A dark glossy pane covers the slanting right front corner of a sweeper's aluminium nose, behind a lidar.

Datum: the corner facet's lower front point; u runs aft along the facet, v up it.
- The facet's corners (u, v): (0, 0), (140, 0), (114, 457), (7, 263). The pane may not overhang them.
- Its rear edge continues a side pane that starts at v 92, and a front pane ends at its front edge. Both are acrylic too, and reach right to the facet.
- The lidar's bracket is held by M5 screws at u 41 and 89, v 161 and 197. They clamp steel sleeves, 10 mm across and 3 mm long, between bracket and nose; the pane must carry none of that load. The screws go on through 7 mm holes in the nose into the welded frame, so they can sit up to 1 mm off. The bracket ends at v 223.
- The lidar's cable bush, 14 mm, passes at (65, 179).
- An ultrasonic sensor with an M12 stem sits at (81, 102). Its head and nut clamp the pane to the nose.
- Rain and sun, surface up to 60 °C; assembly is at 20 °C.
- One per machine, 200 machines a year.

The pane is there for looks and gets scratched, so it should be cheap to cut and replace. Black acrylic gives the gloss without paint, and a laser cuts outline and holes with no tool. The sleeves are 3 mm long and the pane is 3 mm thick, but extruded sheet, which I order, can be 5 % over: 3.15 mm. Beside 3 mm sleeves a thick pane takes the bracket's load, so I ask the bracket's designer for sleeves 3.2 mm long; the load then goes through steel.

Acrylic grows about 47 millionths per degree more than the aluminium nose. The sensor holds the pane fast, and the farthest of the bracket's screws is 103 mm from it; over 40 degrees that is 0.19 mm. The holes are 13 mm for 10 mm sleeves, which leaves 1.5 mm all round. That takes the growth and screws that sit 1 mm off; holes of 10.4 mm would leave 0.2 mm, and the sleeves might not go in. The sensor's hole is 12.3 mm and the cable's 14 mm.

Front, top and rear edges stand 2 mm back from the facet's. At 60 °C the pane grows 0.1 to 0.3 mm toward those, while the front pane comes 0.8 mm toward it from its middle, 413 mm away, and the side pane 1.3 mm from its own, 690 mm away. With no gap the pane would overhang the facet and the panes would press on each other; with 2 mm, at least 0.6 mm stays open. The lower edge rises from the front corner to v 92 at the rear, where the side pane starts. The sharp upper rear tip has a 1 mm radius.

The pane runs on for 225 mm above the bracket, and with nothing to hold it there a pull of 10 N would lift the tip by over 50 mm. So it has a 12 mm hole at (98, 385), for an M5 screw in a flanged sleeve 10 mm across and 3.2 mm long. I ask the nose's designer for a self-clinching M5 nut behind it. The pane grows 0.5 mm there, and the hole leaves 1 mm all round. The tip beyond it stays free, and the same pull still lifts it by about 8 mm.

CAD program (build123d, mm):

```python
"""Right corner pane, drawn on the left and mirrored. x runs to the machine's left, y from the front to the rear, z up from the ground; the brief's datum is at (-413, 0, 450)."""

from build123d import *

SHEET = 3.04
PANE = 3
SLEEVE_D = 10
MOUNT_HOLE = SLEEVE_D + 3  # the bracket's screws can sit 1 mm off
PANE_HOLE = SLEEVE_D + 2  # room for the acrylic to grow
PANE_BACK = 2  # from the facet's edges, so that the panes don't press on each other in the heat
LEAD_HOLE = 14
HALF, LENGTH, BELT_Z = 500, 1600, 450  # BELT_Z: the level seam
FRONT_HALF, CORNER_Y = 413, 110
BROW_Y, BROW_Z = 22, 712
EAVE_X, EAVE_Y, EAVE_Z = 447, 118, 905
TAIL_Y = 1505
PANE_Z = 542
LIDAR_X = 495
LIDAR_Y = 18
LIDAR_Z = 590
LIDAR_H = 78
SONAR_THREAD = 12
UP = (0, 0, 1)
LEFT = (1, 0, 0)
AFT = (0, 1, 0)
HANGING = (Align.CENTER, Align.CENTER, Align.MAX)


def facet(a, b, c):
    """The outward plane of the body through three corners; its x runs level."""
    a, b, c = Vector(a), Vector(b), Vector(c)
    normal = (b - a).cross(c - a).normalized()
    if normal.dot(a - Vector(0, LENGTH / 2, BELT_Z)) < 0:
        normal = -normal
    return Plane(a, x_dir=Vector(UP).cross(normal), z_dir=normal)


def meet(*planes, x=None, y=None, z=None):
    """The point that lies on the planes and has the coordinates given: three conditions in all."""
    rows = [(p.z_dir, p.z_dir.dot(p.origin)) for p in planes] + [(Vector(n), v) for n, v in ((LEFT, x), (AFT, y), (UP, z)) if v is not None]
    (a, p), (b, q), (c, r) = rows
    return (b.cross(c) * p + c.cross(a) * q + a.cross(b) * r) / a.dot(b.cross(c))


def at(point, way=UP, across=None):
    """A place whose z points this way."""
    return Location(Plane(point, x_dir=across or (AFT if abs(Vector(way).normalized().X) > 0.9 else LEFT), z_dir=way))


def on(plane, **where):
    return at(meet(plane, **where), plane.z_dir, plane.x_dir)


def other(point):
    return Vector(-point.X, point.Y, point.Z)


def both(*places):
    """The places on the left, then their images on the right."""
    return [*places, *(at(other(Plane(p).origin), other(Plane(p).z_dir), -other(Plane(p).x_dir)) for p in places)]


def raised(places, height):
    return [p * Pos(0, 0, height) for p in places]


def pm(size, middle=0):
    return middle - size, middle + size


FRONT_CORNER = Vector(FRONT_HALF, 0, BELT_Z)
SIDE_CORNER, SIDE_END = Vector(HALF, CORNER_Y, BELT_Z), Vector(HALF, TAIL_Y, BELT_Z)
EAVE = Vector(EAVE_X, EAVE_Y, EAVE_Z)
CORNER = facet(FRONT_CORNER, SIDE_CORNER, EAVE)
MID = facet(FRONT_CORNER, other(FRONT_CORNER), (0, BROW_Y, BROW_Z))
BROW = facet(EAVE, other(EAVE), (0, BROW_Y, BROW_Z))
FLANK = facet(SIDE_CORNER, SIDE_END, EAVE)
CORNER_SONARS = raised(both(on(CORNER, x=455, z=552)), PANE)
TOP_SCREW = raised([on(CORNER, x=443, z=833)], PANE)  # holds the pane above the bracket


def lidar_web(across, up, out=0):
    """A point on the corner pane behind the left lidar, measured from that lidar's base."""
    square = Plane(Vector(LIDAR_X, LIDAR_Y, 0) + CORNER.x_dir * across, z_dir=CORNER.x_dir)
    return meet(CORNER.offset(PANE + out), square, z=LIDAR_Z + up)


MOUNT_SCREWS = both(*(at(lidar_web(u, v, SHEET), CORNER.z_dir, CORNER.x_dir) for u in pm(24) for v in pm(18, LIDAR_H / 2)))
MOUNT_LEAD = at(lidar_web(0, LIDAR_H / 2, SHEET), CORNER.z_dir, CORNER.x_dir)


def holes(places, d, depth=14):
    """Holes from each place inward, in the piece being built."""
    with Locations(*raised(places, 1)):
        Cylinder(d / 2, depth + 1, align=HANGING, mode=Mode.SUBTRACT)


def outline(plane, *corners):
    """A sketch through corners (u, v), or (u, v, radius) where they are rounded."""
    with BuildSketch(plane) as sketch:
        Polygon(*(c[:2] for c in corners), align=None)
        for c in corners:
            if len(c) == 3:
                fillet(sketch.vertices().sort_by_distance((*c[:2], 0))[0], c[2])
    return sketch.sketch


def pane_point(plane, *planes, **where):
    return tuple(plane.to_local_coords(meet(plane, *planes, **where)))[:2]


def make_left_corner_pane():
    with BuildPart() as pane:
        mid, brow, flank = (plane.offset(-PANE_BACK * CORNER.z_dir.cross(plane.z_dir).length) for plane in (MID, BROW, FLANK))  # PANE_BACK is measured in the facet
        extrude(outline(CORNER, pane_point(CORNER, mid, z=BELT_Z + 2), pane_point(CORNER, flank, z=PANE_Z), (*pane_point(CORNER, flank, brow), 1), pane_point(CORNER, mid, brow)), amount=PANE, dir=CORNER.z_dir)
        holes(MOUNT_SCREWS[:4], MOUNT_HOLE)
        holes(TOP_SCREW, PANE_HOLE)
        holes([MOUNT_LEAD], LEAD_HOLE)
        holes(CORNER_SONARS[:1], SONAR_THREAD + 0.3)
    return pane.part


part = make_left_corner_pane()

with BuildPart() as image:
    add(mirror(part, Plane.YZ, mode=Mode.PRIVATE))

result = image.part
```
